Three hand-turned catches under a spraying drone keep its tank and battery from lifting out: two hold the tank, with up to 90 N each, and one the battery, with 60 N. Each turns on a fixed post of 10 mm diameter, flat against the frame's underside, and reaches into a slot 54 mm wide and 6.8 mm high that ends 30 mm from the post's axis. From that axis the tank's face is 23 mm away and the battery's 21.5 mm, with a sheet wall, slotted alike, 15 mm away in front of the battery; the frame backs the catch up to 20 mm toward the tank and 10 mm toward the battery. A quarter turn must free the load, in dirt and chemical spray, and 1,200 are made yearly.

A flat lever does all of this, so I cut it from 6 mm acetal sheet by laser. Acetal doesn't rust and turns on a metal post without grease, and the plain outline needs no mould.

Six millimetres leaves 0.4 mm above and below in the slot. The nose reaches 29 mm from the post, 1 mm short of the slot's end, and so holds about 6 mm of the tank and 7.5 mm of the battery. At 20 mm wide, the latch stands only 10 mm from the axis when turned a quarter, clear of the wall at 15 mm. On the way its nose sweeps 25 mm to either side at that wall, inside the slot's 27 mm.

The worst bending is at the battery: 60 N at the very tip, 19 mm beyond the frame's support, gives 1,140 / 120 = 9.5 MPa. The tail reaches 20 mm the other way, as a grip for the fingers. Both ends are round, and the hole is 10.3 mm for an easy turn.

CAD program (CadQuery, mm):

```python
"""Latch."""

import cadquery as cq

LATCH_NOSE = 29
LATCH_TAIL = 20
LATCH_WIDTH = 20
LATCH_T = 6
LATCH_PIVOT_D = 10

# Its nose points to +x.
result = (
    cq.Workplane("XY")
    .center((LATCH_NOSE - LATCH_TAIL) / 2, 0)
    .slot2D(LATCH_NOSE + LATCH_TAIL, LATCH_WIDTH)
    .extrude(LATCH_T)
    .cut(cq.Workplane("XY").circle(LATCH_PIVOT_D / 2 + 0.15).extrude(LATCH_T))
)
```
